Two sealed batteries of 5.6 kg each ride low in an orchard carrier and need a seat between its side plates. Take the middle of the surface they stand on as datum, x across the machine. The batteries stand side by side along x, each 130 mm in x, 195 in y and 170 high, all ±2 mm. They slide in along x through an opening 200 mm wide; each side plate has one, with its sill at z = 0. The side plates are of mild steel and their inner faces lie at x = ±192; the seat is welded to them and painted with the frame. Foam pads, 120 x 30 mm and 7 mm thick when pressed, bear on the batteries' y faces between z = 20 and 50, at x = ±65. A hold-down strap comes down to M6 bolts at x = ±160, y = 0. Nothing may hang below z = -10. Jolts reach 3 g, about 330 N in all; mud and water get in. We need 60 a year.

The seat has to span 384 mm, carry 330 N and back the foam pads. One sheet of 2 mm DC01, laser-cut and bent up along two sides, does all three.

The walls stand 209 mm apart inside: 195 for the battery and 7 for each pad. They rise 60 mm, so the pads, which end at 50, bear fully. They also carry the load to the side plates, to which their ends are welded. A flat floor has only 89 mm of width left beside its windows and, with its ends free to turn, would reach over 300 MPa; with the walls as beams the stress is a few MPa.

The ends stay open, so the batteries slide in over a flat floor level with the sill. Two windows of 80 x 124 mm leave a rim under each battery. The batteries cover them, so they let out only the water that creeps beneath; the rest runs along the floor and out over the sills. The strap's holes are 6.6 mm and lie outside the batteries. The floor's underside is at -2, which leaves room for the strap's nuts.

The part in FreeCAD (millimetres):

```python
"""Battery tray."""

import FreeCAD as App
import Part
from FreeCAD import Vector

SIDES = (-1, 1)  # left, right
CLEAR = {3: 3.4, 4: 4.5, 5: 5.5, 6: 6.6, 8: 9, 10: 11, 12: 12.5, 16: 16.5}  # clearance holes
SHEET = 2
CHASSIS_X = 192
BATTERY = (130, 195, 170)
STRAP_X = 160
FOAM_GAP = 7


def trough(half_length, half_width, bottom, top, radius):
    """A block along X with its two long bottom edges rounded."""
    block = Part.makeBox(2 * half_length, 2 * half_width, top - bottom, Vector(-half_length, -half_width, bottom))
    edges = [e for e in block.Edges if abs(e.CenterOfMass.x) < 0.01 and abs(e.CenterOfMass.z - bottom) < 0.01]
    return block.makeFillet(radius, edges)


half = BATTERY[1] / 2 + FOAM_GAP + SHEET / 2

# A sheet bent at right angles, with an inner radius of one thickness
outside = trough(CHASSIS_X, half + SHEET / 2, -SHEET, 60, 2 * SHEET)
inside = trough(CHASSIS_X + 10, half - SHEET / 2, 0, 70, SHEET)
part = outside.cut(inside)

for s in SIDES:
    part = part.cut(Part.makeCylinder(CLEAR[6] / 2, 3 * SHEET, Vector(s * STRAP_X, 0, -2 * SHEET)))

    window = Part.makeBox(80, 124, 3 * SHEET, Vector(s * 68 - 40, -62, -2 * SHEET))
    corners = [e for e in window.Edges if abs(e.Vertexes[0].Z - e.Vertexes[1].Z) > 0.01]
    part = part.cut(window.makeFillet(20, corners))

result = part
Part.show(result)
```
